- Stands between a diffusion pump's hot wall and its oil sight housing, where an operator reads the level and turns the plugs by hand.
- Datum: the sight housing's horizontal axis.
- The pump's wall is 77 behind the housing's back face. It is bare and may reach 240 °C up to about 155 above the axis; higher up it is water-cooled. From 44 below the axis down to the ground, 145 below, it stands 8 further out and is hot too.
- Two steel pipes, 19 outside, run from wall to housing, 17 below and 25 above the axis. They are the only support. The plate is already on them when the boiler's floor is welded to the wall, from outside, about 40 below the axis.
- The housing is 112 across. Its plugs' heads reach 66 above and below the axis.
- Indoors, no load but its own weight.
- 150 a year.

A flat plate is enough, since it only has to block radiation and hands. It is laser-cut from 3 mm stainless 304 and left unpainted, because a bright face takes up and gives off little heat.

The size follows what it must hide. It is 188 wide, 38 more than the housing on each side. It rises 151 above the axis, close to where the cooled wall begins and well above the hand on the fill plug. It reaches 67 below, just past the drain plug's head. Alone, that is too short: the hand that turns this plug hangs below the plate, open to the hot wall. The plate itself can't grow downward, as the torch that welds in the boiler's floor must come up under its edge. So a second plate of the same sheet, a piece of its own, is asked of the pump's designer. It is 188 wide and runs from 37 to 130 below the axis, which covers 64 below the head and stays 15 clear of the ground. After that weld, two M5 screws hold it to the front of this one, which has two tapped holes for them, 50 below the axis and 60 to either side. With or without the second plate, the drain plug mustn't be turned while the pump is hot, as hot oil would run out over the hand. The two lower corners are cut off by 28, and all corners are rounded by 2.

Two holes of 19.4 slide over the pipes, and the plate is welded there. It weighs about 1 kg, and 1.4 kg with the second plate, which the pipes carry easily, and it needs no bracket on the hot wall.

The part in CadQuery (millimetres):

```python
"""Heat shield."""

import cadquery as cq

PLATE_Z = 86
PLATE_T = 34
FLOOR_Z = PLATE_Z + PLATE_T
SIGHT_Z = 145
SHIELD_W, SHIELD_UP, SHIELD_DOWN, SHIELD_CORNER, SHIELD_T = 188, 151, 67, 28, 3
SCREW_X, SCREW_DOWN, SCREW_TAP = 60, 50, 4.2  # tapped M5, for the second plate that guards the hand on the drain plug
PIPE_D = 19
PIPE_T = 1.5
PIPE_HOLE = 19.2
PIPE_YS = (FLOOR_Z + PIPE_D / 2 - PIPE_T - SIGHT_Z, 25)  # the lower pipe's bore is level with the boiler's floor

shield = (
    cq.Workplane("XY")
    .center(0, (SHIELD_UP - SHIELD_DOWN) / 2)
    .rect(SHIELD_W, SHIELD_UP + SHIELD_DOWN)
    .extrude(SHIELD_T)
    .edges("|Z and <Y")
    .chamfer(SHIELD_CORNER)
    .edges("|Z")
    .fillet(2)
    .faces(">Z")
    .workplane(origin=(0, 0, 0))
    .pushPoints([(0, y) for y in PIPE_YS])
    .hole(PIPE_HOLE + 0.2)
    .pushPoints([(x, -SCREW_DOWN) for x in (-SCREW_X, SCREW_X)])
    .hole(SCREW_TAP)
)

result = shield
```
